The hand control of a measuring machine has eleven rubber keys in its sloping grip. A fascia frames them and keeps their mat in the case.

Datum: the middle of the key field; x across, y along the grip.

- Keys: 14 × 13 mm with 2 mm corners, rising through the fascia. Three rows of three at y −26.25, −8.75 and 8.75, x 0 and ±17.5; one row of two at y 26.25, x ±8.75. They must move without rubbing.
- Mat: 58 × 76 mm, in an opening of 58.6 × 76.6 mm. Its top lies 1 mm below the grip's surface, and the fascia must finish flush with that surface.
- The grip is plastic, flat over 74 × 100 mm, and can be recessed to suit.
- No screws in sight; handled all day with oily fingers.
- 40 a year.

Flush over a mat that lies 1 mm down means a plate 1 mm thick. In plastic the narrow bars between the keys would bend under a thumb, so I use 5052-H32 sheet, cut by laser with all its windows in one pass and no tool to pay for.

Each window is 0.4 mm larger than its key all round, 14.8 × 13.8 mm. That leaves bars of 2.7 mm between neighbours and 3.7 mm between rows.

The outline is 68 × 92 mm. It overlaps the mat's opening by 4.7 mm at the sides and 7.7 mm at the ends, which is the rim by which it is glued into the case, so no screw shows. It also stays inside the flat part of the grip. The corners have a 3 mm radius, to suit a recess without sharp corners.

Black anodising stands up to oil and skin better than paint on such thin edges.

The model, in CadQuery:

```python
"""Key fascia."""

import cadquery as cq

FASCIA_T = 1
KEY_FASCIA = (68, 92)
KEY = (14, 13)
KEY_PITCH = (17.5, 17.5)

KEYS = [(i * KEY_PITCH[0], (j - 1.5) * KEY_PITCH[1]) for j in range(4) for i in ((-1, 0, 1) if j < 3 else (-0.5, 0.5))]

openings = (
    cq.Workplane("XY", origin=(0, 0, -FASCIA_T))
    .pushPoints(KEYS)
    .rect(KEY[0] + 2 * 0.4, KEY[1] + 2 * 0.4)
    .extrude(FASCIA_T)
    .edges("|Z")
    .fillet(2)
)

fascia = (
    cq.Workplane("XY", origin=(0, 0, -FASCIA_T))
    .rect(*KEY_FASCIA)
    .extrude(FASCIA_T)
    .edges("|Z")
    .fillet(3)
    .cut(openings)
)

result = fascia
```
